The conducting cage of a four-pole induction motor for a hoist.

- Sits in a laminated steel stack 110 mm long, 38 mm bore, 91.2 mm outside; the slots will be stamped to suit the cage
- Stator: 36 slots
- Shaft beside the stack: up to 44 mm across
- Winding heads round the cage's ends: 94 mm bore, reaching 33 mm from the stack
- Must start under full load, and turn at 1,400 rpm or more at 20.5 N m, which is 3 kW
- Short runs with many starts; the rotor gets hot
- The finished rotor is balanced by removing metal from the cage
- Yearly need: 2,000

Casting the cage straight into the stack fills every slot and joins bars and rings without brazing. The metal is 99.7% aluminium, as is usual for rotors. A380 casts more readily, but it conducts less well (about 23% of copper's conductivity, against 60%), which would help starting torque but add slip and heat.

The slip would be too much. At 20.5 N m, with a peak of 0.8 T in the air gap, a bar carries about 260 A, and a cold A380 cage would lose about 400 W of the 3,220 W that cross the gap. That is 12% slip, or about 1,310 rpm at 50 Hz, and less when hot: 90 rpm or more short of the 1,400 needed. For 99.7% aluminium the same sum gives about 1,430 rpm cold and 1,400 at 120 °C. That leaves no margin when hot, so speed under load has to be tested, and starting torque with it.

There are 28 drop-shaped bars, 2 mm across at the foot and 4.6 mm at the head. That taper leaves steel teeth of an even 4.9 mm between them. The bars stop 1 mm inside the stack's surface, so the slots are closed and hold the metal. They are skewed by 10°, one stator slot, to smooth the torque.

In a four-pole cage with 28 bars the ring carries 2.25 times a bar's current. A bar has 49 mm², so a ring needs 110 mm² for the same current density. The rings are 48 to 90 mm across and 7 mm thick, about 143 mm². That leaves 2 mm round the shaft, and metal to drill for balance.

The model, in CadQuery:

```python
"""Rotor cage, cast into the stack in 99.7% aluminium; a casting alloy such as A380 would slip too much."""

import math
import cadquery as cq

STACK = 110
SLOTS = 36
BARS = 28
END_RING = (48, 90, 7)
SKEW = 360 / SLOTS
BAR_FOOT, BAR_HEAD = (30.5, 1), (42.3, 2.3)  # centre and radius at each end of the drop-shaped bars, which leave parallel teeth


def rotor_bars():
    (inner, small), (outer, large) = BAR_FOOT, BAR_HEAD
    wrap = math.pi / 2 + math.asin((large - small) / (outer - inner))
    head = (outer + large * math.cos(wrap), large * math.sin(wrap))
    foot = (inner + small * math.cos(wrap), small * math.sin(wrap))
    one = (
        cq.Workplane("XY")
        .moveTo(head[0], -head[1])
        .threePointArc((outer + large, 0), head)
        .lineTo(*foot)
        .threePointArc((inner - small, 0), (foot[0], -foot[1]))
        .close()
        .twistExtrude(STACK, SKEW)
        .rotate((0, 0, 0), (0, 0, 1), -SKEW / 2)  # at half length it lies as drawn
        .val()
    )
    return cq.Workplane("XY").polarArray(0, 0, 360, BARS).eachpoint(lambda loc: one.moved(loc))


def end_ring(z, way):
    bore, outer, thick = END_RING
    return (
        cq.Workplane("XZ")
        .polyline([(bore / 2, z), (outer / 2, z), (outer / 2 - 0.5, z + way * thick), (bore / 2 + 0.5, z + way * thick)])
        .close()
        .revolve(360, (0, 0, 0), (0, 1, 0))
    )


cage = end_ring(0, -1).union(rotor_bars()).union(end_ring(STACK, 1))

result = cage
```
